A small winch has no lock, and this washer stops it from running back by rubbing on the flat back of a nylon gear. The line tries to turn that gear with 12.4 N mm, and with 16.4 N mm at worst, when a load hangs from it. A wave spring, 7.2 mm inside and 9.8 mm outside, presses on the washer from behind; it gives 18 N when 1.9 mm high, and its seat lies 3.8 mm from the gear's back. The gear's fixed 3 mm pin passes through the middle; its 4.2 mm head, on the far side of the gear's 3.1 mm hole, keeps the spring from pushing the gear off. The plastic housing starts 0.6 mm from the gear and can have a pocket of any shape within a 14 mm circle, which must keep the washer from turning. When the winch is driven, the gear turns at 900 rpm for about 4 s. Five washers are needed a year, for dry indoor use.

The gap left by the spring settles the thickness: 3.8 - 1.9 = 1.9 mm. A hexagon 11 mm across flats covers the whole spring, fits the 14 mm circle, and keys itself in a matching pocket without pins or tabs. The 3.3 mm hole clears the pin.

The rubbing face has a mean radius of about 4.1 mm. With a friction of 0.2 it holds 18 × 0.2 × 4.1 = 14.8 N mm: enough for 12.4, but not, by itself, for the hanging load's 16.4. The spring also presses the gear against the pin's head, at a mean radius of about 1.8 mm, and that adds 18 × 0.2 × 1.8 = 6.5 N mm. Together they hold 21.3 N mm, enough for both loads. The hanging load still needs a friction of 0.16 on the two faces, and this must be tested.

Heat speaks for metal. On the washer's face, a driven stroke makes 0.0148 N m × 94 rad/s × 4 s = 5.6 J. The washer weighs 1.4 g, so it warms by about 8 K and spares the nylon and the housing. The pin's head makes another 0.0065 N m × 94 rad/s × 4 s = 2.4 J, most of which goes into the steel pin.

Stainless 304 doesn't rust on the rubbing face. The outline is cut by laser from sheet, and tumbling takes off the burrs that would score the gear.

CAD program (build123d, mm):

```python
"""Drag washer. The brake face of the winch; it takes up the heat of a stroke."""

from build123d import *

PLAY = 0.3
GEAR_PIN = (3, 23, 6)
DRAG_AF = 11
DRAG_T = 1.9
Z = Vector(0, 0, 1)
CUT = Mode.SUBTRACT


def facing(point, way):
    """A place at the point whose z axis points that way."""
    return Location(Plane(Vector(point), z_dir=way))


def boss(points, way, d, length, mode=Mode.ADD):
    """Cylinders that start at the points and run that way."""
    with Locations(*[facing(p, way) for p in points]):
        Cylinder(d / 2, length, align=(Align.CENTER, Align.CENTER, Align.MIN), mode=mode)


def bore(points, way, d, depth):
    boss(points, way, d, depth, CUT)


def hexagon(plane, across_flats, rotation=0):
    with BuildSketch(plane) as sketch:
        RegularPolygon(across_flats / 2, 6, major_radius=False, rotation=rotation)
    return sketch.sketch


with BuildPart() as part:
    extrude(hexagon(Plane.XY, DRAG_AF), DRAG_T)
    bore([(0, 0, 0)], Z, GEAR_PIN[0] + PLAY, DRAG_T)

result = part.part
```
